A fixed axle for one roller of a mecanum wheel, pressed in once from the inboard side and never removed. Distances from the roller's middle:
- Inboard lug, glass-filled nylon, from 19.7 to 23.9 mm, with a 2.5 mm hole, countersunk to 3 mm across, and a flat seat at its outer face. The pin must hold here against turning and backing out.
- Outboard lug from 19.7 mm, with a blind 2.6 mm hole to 23.6 mm.
- Between them a nylon roller with a 2.8 mm bore spins on the pin, unlubricated.
- At worst 39 N in the middle of the span.
- The head may be up to 4.5 mm across and 1.2 mm high.
- Indoor air.

We need 108,000 a year.

Taking all 39 N at mid-span, the moment is 39 x 39.4 / 4 = 384 N mm, and a 2.5 mm pin sees 250 MPa. That is too near the yield of soft wire, and the surface is also a bearing. So I head the pin from 23MnB4 wire, harden it to class 10.9 and blacken it. At 108,000 a year, heading in one blow wastes almost nothing.

The head is 3.8 mm across and 0.9 mm high, and stops the pin on the lug's seat. Just below it, a knurled band 3.2 mm long with a mean diameter of 2.51 mm bites into the inboard lug, within the lug's thickness. The rest is plain, so the roller runs on a smooth surface.

The tip tapers to 1.7 mm to find the blind hole past the roller. It ends at 23.2 mm, 0.4 mm short of the hole's full depth, so the head always seats first.

CAD program (FreeCAD, mm):

```python
"""Roller pin."""

import FreeCAD as App
import Part
from FreeCAD import Vector

PIN_D, PIN_HEAD, PIN_TIP, PIN_POINT = 2.5, (3.8, 0.9), 23.2, (1.7, 0.5)
PIN_SEAT = 23.9
PIN_KNURL, PIN_TIGHT = (19.9, 23.1), 0.01  # a fine diamond knurl, 2.6 over its crests, bites where the lug is thick; drawn at its mean diameter, which the solid keeps on up to the head, though the knurl ends at 23.1


def half_section(points):
    """Radius and height, to be revolved about z."""
    corners = [Vector(x, 0, z) for x, z in points]
    return Part.Face(Part.makePolygon(corners + corners[:1]))


def pin_profile():
    """In the roller's frame: the head bears on the inner lug."""
    r, knurl, head_r, top = PIN_D / 2, (PIN_D + PIN_TIGHT) / 2, PIN_HEAD[0] / 2, -PIN_SEAT - PIN_HEAD[1]
    return [(0, top), (head_r - 0.3, top), (head_r, top + 0.3), (head_r, -PIN_SEAT), (knurl, -PIN_SEAT), (knurl, -PIN_KNURL[0]), (r, 0.2 - PIN_KNURL[0]),
            (r, PIN_TIP - PIN_POINT[1]), (PIN_POINT[0] / 2, PIN_TIP), (0, PIN_TIP)]


pin = half_section(pin_profile()).revolve(Vector(0, 0, 0), Vector(0, 0, 1), 360)

result = pin
Part.show(result)
```
